This insulating base closes the rear of a 5 A switch, holds its terminals and lamp and guides its plunger, at -40 to 85 °C. Heights run from the mounting face, forward positive: the barrel's bore narrows from 9.4 mm at -8.25 mm to a shoulder at -4.3 mm, with a flat 4.55 mm out at 0°, and an 8.5 mm spring of 0.55 mm wire bears there with 5.4 N; a lip of the barrel, turned over hot to 8.9 mm across, holds the base from behind at -8.25 mm. Terminals of 0.4 mm strip stand 3.4 mm from the axis, 2.3 mm wide at 30, 150, 210 and 330° (hooks at 150 and 330° need support at -7.2 mm, and 2.8 mm wide stops at 30 and 210° need it at -7.7 mm) and 1.6 mm at 90 and 270°, where a contact ring's 1.5 mm lugs need guiding up to -5.6 mm; a 2.6 mm plunger nose dips to -9.2 mm over a 2 mm lamp standing at -10.7 mm, and a circuit board rests at -11.4 mm; 200,000 a year.

Flame-retardant glass-filled PBT insulates and stays stiff round the terminals. The piece moulds in a straight pull along the axis.

A crown rises to -4.3 mm, stands against the barrel's shoulder and seats the spring. Its outside has 0.04 mm a side in the bore, and a flat sets its angle. The terminal slots are 0.36 mm wide for 0.4 mm strip, so the blades press in, and a chamfer leads them.

Bays in the crown make room for the terminals, and a small anvil supports each low hook. Keyways 1.9 mm wide leave 0.2 mm each side of the ring's lugs.

A central bush with a 2.7 mm bore guides the plunger's nose, and the same bore runs on as the lamp's well, with grooves for its leads. The raised centre holds the well, leaves a 0.7 mm floor and carries the board. A 1 mm barrier stands between the two circuits' pins, and a moulded plus marks the lamp's anode.

CAD program (CadQuery, mm):

```python
"""Base."""

from math import radians, tan
import cadquery as cq

DRAFT = tan(radians(0.6))
GUIDE, FIT, PLAY = 0.05, 0.04, 0.2  # a side: in the guides, in staked or bonded seats, and where pieces pass each other
CLEAR = 0.3  # along the axis, at the end of the stroke
TRAVEL = 1.4
GAP = 0.5  # each of the two breaks
REAR = -8.7
PIN_CIRCLE_R = 3.6
STRIP = 0.4
SHOULDER_W = 2.3
STOP_W = 2.8
HOOK_W = 1.6
LED_HOOK_R = 2.6
BEND_R = 0.35
BLADE_X = PIN_CIRCLE_R - STRIP / 2
OPEN_AT, LED_AT, CLOSED_AT = (30, 210), (90, 270), (150, 330)
BOSS_R = 2.5
BOSS_END = -11.4
BARRIER_W = 1.0
BARRIER_R = 3.0
BASE_R, KEY_X, FLOOR, RIM, WELL_FLOOR = 4.7, 4.55, REAR + 1.0, REAR + 0.45, BOSS_END + 0.7
CROWN_IN_R, KEYWAY_W, CHEEK_W, CHEEK_R, BUSH_R, BUSH_TOP = 3.5, 1.9, 0.8, 3.0, 2.05, FLOOR + 0.85
GRIP = 0.02  # a side, of the slots on the blades
LED_H = 1.2
LEAD_W = 0.5
LEAD_R = 1.7
CONTACT_T = 0.2
RING_T = 0.3
STAKE_H = 0.25
RING_Z = BUSH_TOP + PLAY + STAKE_H
RING_TOP = RING_Z + RING_T
CLOSED_TOP = RING_Z - 2 * CONTACT_T
OPEN_TOP = RING_TOP + 2 * CONTACT_T + GAP + STRIP
NOSE_R = 1.3
NOSE = WELL_FLOOR + LED_H + CLEAR + TRAVEL
SPRING_SEAT = OPEN_TOP + 0.5


def turned(*points):
    """Revolves an (r, z) outline about the axis."""
    return cq.Workplane("XZ").polyline(points).close().revolve(360, (0, 0, 0), (0, 1, 0))


def level(z):
    """A horizontal workplane at the height z."""
    return cq.Workplane("XY", origin=(0, 0, z))


def key(x):  # the flat by which the base fits the housing one way only
    return (
        cq.Workplane("XZ")
        .polyline([(x, RIM), (BASE_R + 0.1, RIM), (BASE_R + 0.1, SPRING_SEAT), (x - (SPRING_SEAT - RIM) * DRAFT, SPRING_SEAT)])
        .close()
        .extrude(1.5, both=True)
    )


def make_base():
    rim_r, lean = BASE_R - FIT, (SPRING_SEAT - RIM) * DRAFT
    # its crown stands against the housing's shoulder, and seats the spring well above the terminals
    base = turned((0, FLOOR), (CROWN_IN_R, FLOOR), (CROWN_IN_R + lean, SPRING_SEAT), (rim_r - lean, SPRING_SEAT), (rim_r, RIM),
                  (rim_r - 0.25, RIM), (rim_r - 0.4, REAR), (0, REAR))
    base = base.cut(key(KEY_X - FIT))

    # raised centre, with a barrier between the two circuits
    barrier = level(REAR).rect(2 * BARRIER_R, BARRIER_W).extrude(BOSS_END - REAR, taper=1)
    boss = level(REAR).circle(BOSS_R).extrude(BOSS_END - REAR, taper=1).union(barrier)
    base = base.union(boss.faces("<Z").edges().fillet(0.2))

    # a plus beside the anode's pin
    plus = level(BOSS_END).center(0, BOSS_R - 0.9).box(1.0, 0.3, 0.3).box(0.3, 1.0, 0.3)
    base = base.cut(plus)

    # cheeks of the contact ring's keyways
    cheeks = (
        level(FLOOR)
        .polarArray(CHEEK_R + 0.4, LED_AT[0], 360, 2)
        .rect(0.8, KEYWAY_W + 2 * CHEEK_W)
        .extrude(OPEN_TOP - FLOOR, taper=0.6)
    )
    base = base.union(cheeks)

    # a bay for each terminal
    spread = 2 * (SPRING_SEAT - FLOOR) * DRAFT
    for angles, width in ((OPEN_AT, STOP_W + 0.1), (CLOSED_AT, SHOULDER_W + 0.3), (LED_AT, KEYWAY_W)):
        bays = (
            level(SPRING_SEAT)
            .polarArray(BLADE_X + STRIP + GUIDE - 0.5, angles[0], 360, 2)
            .rect(1 + spread, width + spread)
            .extrude(FLOOR - SPRING_SEAT, taper=0.6)
        )
        base = base.cut(bays)

    # anvil under the normally closed hooks, and bush for the plunger's nose
    anvil = (
        level(FLOOR)
        .rect(2 * (BLADE_X - BEND_R), 1.2)
        .extrude(CLOSED_TOP - STRIP - FLOOR)
        .rotate((0, 0, 0), (0, 0, 1), CLOSED_AT[0])
    )
    bush = level(FLOOR).circle(BUSH_R).extrude(BUSH_TOP - FLOOR)
    base = base.union(anvil).union(bush)
    base = base.cut(level(FLOOR).rect(LEAD_W + 0.2, 2 * LED_HOOK_R).extrude(1))

    guide_r = NOSE_R + GUIDE  # the guide's bore goes on as the LED's well, with grooves for its leads
    base = base.cut(
        turned((0, WELL_FLOOR), (guide_r - (NOSE - WELL_FLOOR) * DRAFT, WELL_FLOOR), (guide_r, NOSE), (guide_r, BUSH_TOP), (0, BUSH_TOP))
    )
    spread = 2 * (FLOOR - WELL_FLOOR) * DRAFT
    grooves = (
        level(FLOOR)
        .rect(LEAD_W + 0.1 + spread, 2 * LEAD_R + 0.1 + spread)
        .extrude(WELL_FLOOR - FLOOR, taper=0.6)
    )
    base = base.cut(grooves)

    inner, outer = BLADE_X + GRIP, BLADE_X + STRIP - GRIP
    for angles, width in ((OPEN_AT + CLOSED_AT, SHOULDER_W), (LED_AT, HOOK_W)):
        slot = (  # slots with a lead-in
            cq.Workplane("XZ")
            .polyline([(inner, REAR), (outer, REAR), (outer, FLOOR), (inner - BEND_R, FLOOR), (inner, FLOOR - BEND_R)])
            .close()
            .extrude(width / 2 - GRIP, both=True)
        )
        for angle in angles:
            base = base.cut(slot.rotate((0, 0, 0), (0, 0, 1), angle))
    return base


result = make_base()
```
